- This member closes one end of the upper frame of a moving machine table, 1,720 × 2,250 outside.
- Datum: table centre, underside of the upper frame at z = 0.
- It lies along the end, with its outer face at y = 1,125.
- It meets two side members at the corners. They are hollow, 100 wide, 50 high, with 6 mm walls.
- On top, at z = 50, a bar 50 wide carries the table plate.
- Underneath, a cross member supports it from y = 1,025 to 1,090.
- Load: 5 kN when a heavy part stands at this end.
- The frame is heated to 600 °C after joining, and closed hollows must breathe.
- Quantity: 80 a year.

Since the side members are 100 × 50 × 6 hollow section, the end is sawn from the same S235 section, and the frame keeps one height and one wall all round. It is welded in and painted with the frame.

Both ends are mitred at 45°. The piece is 1,720 long outside and 1,520 inside, and no open tube end is left to cap. The mitre also joins wall to wall round the whole section.

The load passes down into the cross member beneath, so the tube needn't span the table by itself.

Through the mitres its hollow opens into the side members. One 7 mm hole, midway in the inner wall, therefore vents them too, and can't be seen from outside the table.

CAD program (FreeCAD, mm):

```python
"""Deck end. The origin is the middle of the tube's axis, at y = 1,075 and z = 25 from the table's datum; here z runs along the tube, x points out of the table and y points up."""

import FreeCAD as App
import Part
from FreeCAD import Vector

VENT = 7
TABLE_W = 1720
TABLE_L = 2250
DECK_TUBE = (100, 50, 6)
Y = Vector(0, 1, 0)
LEFT = Vector(-1, 0, 0)


def slab(w, h, z0, z1, r):
    box = Part.makeBox(w, h, z1 - z0, Vector(-w / 2, -h / 2, z0))
    corners = [e for e in box.Edges if e.BoundBox.ZLength > (z1 - z0) / 2]
    return box.makeFillet(r, corners)


def tube(section, length):
    """A hollow section along z, with corners of twice its wall."""
    w, h, wall = section
    outside = slab(w, h, -length / 2, length / 2, 2 * wall)
    inside = slab(w - 2 * wall, h - 2 * wall, -length / 2, length / 2, wall)
    return outside.cut(inside)


def vent(shape, section, side):
    """A hole through the wall on this side, midway along a tube."""
    return shape.cut(Part.makeCylinder(VENT / 2, max(section), Vector(0, 0, 0), side))


def mitre(shape, z, angle):
    """Saws a section off through z on its axis; the cut rises toward +x by the angle."""
    size = 400
    waste = Part.makeBox(size, size, size, Vector(-size / 2, -size / 2, 0 if z > 0 else -size))
    cut_plane = App.Placement(Vector(0, 0, z), App.Rotation(Y, -angle))
    return shape.cut(waste.transformed(cut_plane.toMatrix()))


DECK = (TABLE_W - DECK_TUBE[0], TABLE_L - DECK_TUBE[0])


def mitred_tube(section, length):
    shape = tube(section, length + 2 * section[0])
    shape = mitre(shape, length / 2, 45)
    return mitre(shape, -length / 2, -45)


piece = mitred_tube(DECK_TUBE, DECK[0])
piece = vent(piece, DECK_TUBE, LEFT)

result = piece
Part.show(result)
```
